A turning M4 × 0.7 steel screw must move a prosthetic finger's drive link to and fro without the moving piece turning or jamming at either end. From the motor's face along the screw's axis: a fixed bush ends at 2.4 mm in a face 7.3 mm across (the moving piece goes in first, through the bush's tapped hole of 7.5 mm); a collar 5.8 mm across turns with the screw from 2.5 to 4.6 mm; the screw's tip is at 21.3 mm; a trough 8.6 mm wide has its floor 3.1 mm below the axis; and a fixed guide of 6 mm bore runs from 19.3 to 38 mm. The link's 2 mm pin has to travel from 39.6 to 51.7 mm, in a fork with a gap of 1.8 mm, 3.3 mm deep from the pin, that swings about it; the pull is 220 N moving and 540 N at rest, and 1,200 pieces a year are wanted.

Nut and rod in one piece save a joint, and phosphor bronze runs well on a steel screw. It is turned and tapped, then milled; the outside is nickel-plated.

The rod is 5.95 mm across for the 6 mm guide, and 34.7 mm from the thread's start to the pin. The thread is 16.8 mm deep because the screw enters 16.4 mm when the finger is shut. When open, about 4 mm stays engaged.

The nut is 7.3 mm across, with a flat 3 mm below the axis that rides on the trough's floor. Its front shoulder stops flat on the guide. At the rear a skirt 2.5 mm deep reaches over the turning collar and meets the fixed bush first, so the screw can't wedge itself tight.

The tongue is 1.6 mm thick for the 1.8 mm fork. At the eye, 540 N on (4.3 − 2.03) × 1.6 = 3.6 mm² is about 150 MPa.

The model, in FreeCAD:

```python
"""Finger pushrod. X runs from the thread's start toward the pin; with the finger shut, x = 0 lies 4.9 mm from the motor's face."""

import math

import FreeCAD as App
import Part
from FreeCAD import Vector

RUN = 0.03  # a running hole is this much over its pin
SCREW_D = 4
SCREW_PITCH = 0.7
SCREW_BUSH_X = (-0.4, 2.4)
GUIDE_FROM = 19.3
GUIDE_D, ROD_PLAY, NUT_D, NUT_BEVEL, NUT_FLAT = 6, 0.05, 7.3, 0.2, 3
SKIRT_L, SKIRT_BORE, SKIRT_FLAT = 2.5, 6, 2
NUT_HOME = SCREW_BUSH_X[1] + SKIRT_L
NUT_THREAD, NUT_DRILLED = 16.8, 18
TONGUE_D, TONGUE_T, TONGUE_BACK, TONGUE_NOSE, TONGUE_BEVEL = 4.4, 1.6, 2.7, 2.3, 0.8  # no corner is over 2.7 from the pin, so the link swings freely
DRIVE_LINK_L = 8
LINK_PIN = 2
KNUCKLE_OPEN = -4
KNUCKLE_SHUT = 86
CRANK = (6.6, -5.35)
FINGER_DRIVE = (-52.5, 0, -7)


def flexed(point, angle):
    a = math.radians(angle)
    return complex(*point) * complex(math.cos(a), -math.sin(a))


def rod_pin(crank, height, side):
    """Where the pushrod's pin lies on its line, for a place of the crank pin."""
    return complex(crank.real + side * math.sqrt(DRIVE_LINK_L ** 2 - (crank.imag - height) ** 2), height)


FINGER_STROKE = [rod_pin(flexed(CRANK, angle), FINGER_DRIVE[2], -1).real - FINGER_DRIVE[0] for angle in (KNUCKLE_SHUT, KNUCKLE_OPEN)]  # the pushrod's pin, shut and open
FINGER_ROD_L = round(FINGER_STROKE[0] - NUT_HOME - 0.05, 1)
FINGER_NUT_L = round(GUIDE_FROM + FINGER_ROD_L - FINGER_STROKE[1] - 0.05, 1)
X_AXIS = Vector(1, 0, 0)


def turned(profile, out):
    """Revolves corners (x, radius) about X; the profile is drawn on the side that out points to."""
    points = [Vector(x, out.y * radius, out.z * radius) for x, radius in profile]
    face = Part.Face(Part.makePolygon(points + points[:1]))
    return face.revolve(Vector(0, 0, 0), X_AXIS, 360)


def tapped(shape, d, pitch, depth, drill_depth):
    """A tapped hole along X from the origin; it ends in the drill's point."""
    drill_r = (d - pitch) / 2
    shape = shape.cut(Part.makeCylinder(d / 2, depth, Vector(0, 0, 0), X_AXIS))
    shape = shape.cut(Part.makeCylinder(drill_r, drill_depth, Vector(0, 0, 0), X_AXIS))
    return shape.cut(Part.makeCone(drill_r, 0, drill_r / math.tan(math.radians(70)), Vector(drill_depth, 0, 0), X_AXIS))


length = FINGER_ROD_L
nut = FINGER_NUT_L

r, tongue, nose = (GUIDE_D - ROD_PLAY) / 2, length - TONGUE_BACK, length + TONGUE_NOSE

# nut and rod, with the flats under the nut and its skirt
rod = turned([(0, 0), (0, SKIRT_BORE / 2), (-SKIRT_L, SKIRT_BORE / 2), (-SKIRT_L, NUT_D / 2), (nut - NUT_BEVEL, NUT_D / 2), (nut, NUT_D / 2 - NUT_BEVEL), (nut, r),
              (tongue - 0.4, r), (tongue, r - 0.4), (tongue, 0)], Vector(0, 0, -1))
rod = rod.cut(Part.makeBox(nut + SKIRT_L + 2, 2 * NUT_D, NUT_D, Vector(-SKIRT_L - 1, -NUT_D, -NUT_FLAT - NUT_D)))
rod = rod.cut(Part.makeBox(SKIRT_L + 1, 2 * NUT_D, NUT_D, Vector(-SKIRT_L - 1, -NUT_D, -SKIRT_FLAT - NUT_D)))

# tongue
blade = turned([(tongue, 0), (tongue, TONGUE_D / 2), (nose - TONGUE_BEVEL, TONGUE_D / 2), (nose, TONGUE_D / 2 - TONGUE_BEVEL), (nose, 0)], Vector(0, 1, 0))
blade = blade.common(Part.makeBox(nose - tongue + 2, TONGUE_T, GUIDE_D, Vector(tongue - 1, -TONGUE_T / 2, -GUIDE_D / 2)))
blade = blade.cut(Part.makeCylinder((LINK_PIN + RUN) / 2, 100, Vector(length, -50, 0), Vector(0, 1, 0)))

rod = rod.fuse(blade)
rod = tapped(rod, SCREW_D, SCREW_PITCH, NUT_THREAD, NUT_DRILLED)

result = rod.removeSplitter()
Part.show(result)
```
